This is the fixed outer body of a spring-buffered suction pad on a robot arm. A hollow stem slides through it. Heights are from its underside.

- Bracket: 3 to 10 mm thick, hole 20.5, clamped between two M20 x 1 nuts, each 6 thick, at 15 N m; customers change it often.
- Stem: 15.91 diameter, in a bought bush 17 outside and 20 long (17.04 as sold, closed to size by its seat), from 17 to 37.
- Stop cap: 18 across with flats of 16, lands at 38 with up to 200 N.
- Spring: 19.7 outside, pushes up at height 1 with 6 to 13 N.
- Guide screw: M3, radial, at height 3.2; its 4.5 mm head bears 10.7 from the axis. It takes 200 N along the stem. Its point runs in a groove in the stem, whose top end rises to height 15 at full stroke.
- Side knock: 150 N, 46.5 below the underside.
- Dry indoor use; 1,500 a year.

The bush and the M20 x 1 thread leave only 0.9 mm of wall between them, so I choose steel. At 15 N m a nut pulls with about 3,750 N, which is 80 MPa over that ring. Free-cutting steel turns and threads well, and nickel protects it.

The bush's seat is bored to 17, with a 17.1 lead below it. It ends under a ledge 1 mm thick with a 16.2 bore. The ledge stops the bush and gives the cap 29 mm² to land on, so 200 N makes 7 MPa. Seat, ledge and spring recess are bored in one holding, which keeps them coaxial.

The collar is 22 across and 6.4 high. That leaves about 2 mm of M3 thread for the guide screw, and a flat spot gives its head a square seat. A 20.2 recess, 1 deep, centres the spring. The straight knurl gives fingers a hold while the nuts are run on. A 2 mm relief above the collar lets the threading tool run out.

The part in CadQuery (millimetres):

```python
"""Sleeve. Its collar stands on z = 0; the guide screw faces +x."""

import cadquery as cq

BREAK = 0.3  # edge break and lead-in
FINE_BREAK = 0.2
DEBURR = 0.1
GUIDE_D = 3
SPRING_SEAT_D, SPRING_SEAT = 20.2, 1  # recess in the collar
SLEEVE_D = 20
SLEEVE_L = 38
COLLAR_D, COLLAR_H = 22, 6.4
KNURL_TEETH, KNURL_DEPTH, KNURL_W = 86, 0.2, 0.5  # DIN 82 RAA 0.8
SLEEVE_RELIEF_D, SLEEVE_RELIEF_W = 18.7, 2
LEDGE_BORE, LEDGE_T = 16.2, 1  # the cap lands on top of it, and the liner stops under it
LINER_D, LINER_L = 17, 20  # a seat of 17 H7, above all that the guide groove sweeps
LINER_Z, LINER_LEAD_D = SLEEVE_L - LEDGE_T - LINER_L, 17.1
GUIDE_Z, GUIDE_SEAT, GUIDE_SPOT = COLLAR_H / 2, 10.7, 4.7


def half_section(*corners):
    """The outline of a turned shape, from (diameter, z) corners."""
    return cq.Workplane("XZ").polyline([(d / 2, z) for d, z in corners]).close()


collar = cq.Workplane("XY").circle(COLLAR_D / 2).extrude(COLLAR_H).edges("%CIRCLE").chamfer(BREAK)
groove = (
    cq.Workplane("XY")
    .polyline([(-KNURL_DEPTH, 0), (0, -KNURL_W / 2), (0, KNURL_W / 2)])
    .close()
    .extrude(COLLAR_H)
    .val()
)
knurl = (
    cq.Workplane("XY")
    .polarArray(COLLAR_D / 2, 0, 360, KNURL_TEETH)
    .eachpoint(lambda loc: groove.moved(loc), True)
)

run_out = (SLEEVE_D - SLEEVE_RELIEF_D) / 2
start = COLLAR_H + SLEEVE_RELIEF_W
body = half_section(
    (0, 0), (SLEEVE_RELIEF_D, 0), (SLEEVE_RELIEF_D, start), (SLEEVE_D, start + run_out),
    (SLEEVE_D, SLEEVE_L - run_out), (SLEEVE_RELIEF_D, SLEEVE_L), (0, SLEEVE_L),
).revolve(360, (0, 0), (0, 1))
bore = half_section(
    (0, 0), (SPRING_SEAT_D, 0), (SPRING_SEAT_D, SPRING_SEAT), (LINER_LEAD_D + 2 * FINE_BREAK, SPRING_SEAT), (LINER_LEAD_D, SPRING_SEAT + FINE_BREAK),
    (LINER_LEAD_D, LINER_Z - BREAK), (LINER_D, LINER_Z), (LINER_D, LINER_Z + LINER_L), (LEDGE_BORE, LINER_Z + LINER_L),
    (LEDGE_BORE, SLEEVE_L - DEBURR), (LEDGE_BORE + 2 * DEBURR, SLEEVE_L), (0, SLEEVE_L),
).revolve(360, (0, 0), (0, 1))

guide = cq.Workplane("YZ", origin=(0, 0, GUIDE_Z)).circle(GUIDE_D / 2).extrude(COLLAR_D)
guide_spot = cq.Workplane("YZ", origin=(GUIDE_SEAT, 0, GUIDE_Z)).circle(GUIDE_SPOT / 2).extrude(COLLAR_D)

result = collar.cut(knurl).union(body).cut(bore).cut(guide).cut(guide_spot)
```
